Feet must not get under the guard tube round a rear wheel of our vehicle. Close the gap below it.

The datum is the tube's corner, on its axis in plan, with z = 0 on the floor. The steel tube is 28 mm across, its axis at z = 60. From the corner one leg runs 413 along +x, past the wheel's outer face, and the other runs 254 along +y, inward to the frame. The wheel's outer face is at y = 22.

The floor has small ridges, so stay at least 10 above it. A boot 100 mm wide may push the lower edge with 250 N. The left and the right wheel each get a guard, which are mirror images, and I would like one part number for both. Guards are welded and painted before they are fitted. 80 a year.

The gap has an L-shaped plan, so a strip with one right-angled fold closes it. I laser-cut it from 3 mm mild steel S235 and weld its upper edge under the tube.

It is 34 high, from z = 12 to the tube's underside at 46. A boot at the lower edge makes 250 x 34 = 8.5 N m. Over a 100 mm width of plate that is about 57 MPa.

The strip lies under the tube's axis, so it never stands out beyond the guard, and 20 remain to the wheel. One leg ends at x = 397, the other at y = 222, both short of the tube's ends, which leaves the joints there free for welding. The tube's mitred corner lies right above the fold, so weld that joint first and grind its seam flush underneath.

Upper and lower edges are alike, so the piece turned over fits the other side of the vehicle. The inside bend radius is 3, and the cut outline is chamfered by 0.4.

CAD program (CadQuery, mm):

```python
"""Toe skirt. Hangs under the guard tube; the origin is under the tube's mitred corner, at half the skirt's height, 29 above the floor."""

import cadquery as cq

BEAM_Y = 560
EDGE_BREAK = 0.4  # ground off the free cut edges of plates that are too large to tumble
GUARD_D = 28
GUARD_Y = 822
GUARD_Z = 60
GUARD_X = 708
SKIRT_T, SKIRT_LOW, SKIRT_END = 3, 12, 1105

edge = EDGE_BREAK

corner = -SKIRT_T / 2
end_x = SKIRT_END - GUARD_X
end_y = GUARD_Y - BEAM_Y - 40

# inner bend radius SKIRT_T, outer bend radius 2 * SKIRT_T
skirt = (
    cq.Workplane("XY")
    .moveTo(corner, end_y)
    .lineTo(corner, corner + 2 * SKIRT_T)
    .tangentArcPoint((2 * SKIRT_T, -2 * SKIRT_T))
    .lineTo(end_x, corner)
    .lineTo(end_x, corner + SKIRT_T)
    .lineTo(corner + 2 * SKIRT_T, corner + SKIRT_T)
    .tangentArcPoint((-SKIRT_T, SKIRT_T))
    .lineTo(corner + SKIRT_T, end_y)
    .close()
    .extrude((GUARD_Z - GUARD_D / 2 - SKIRT_LOW) / 2, both=True)
)

# The cut edges round the folded sheet, on both its sides
long_edges = skirt.faces("|Z").edges("not (>X or >Y)").vals()
end_edges = skirt.faces(">X or >Y").edges("|Z").vals()
skirt = skirt.newObject(long_edges + end_edges).chamfer(edge)

result = skirt
```
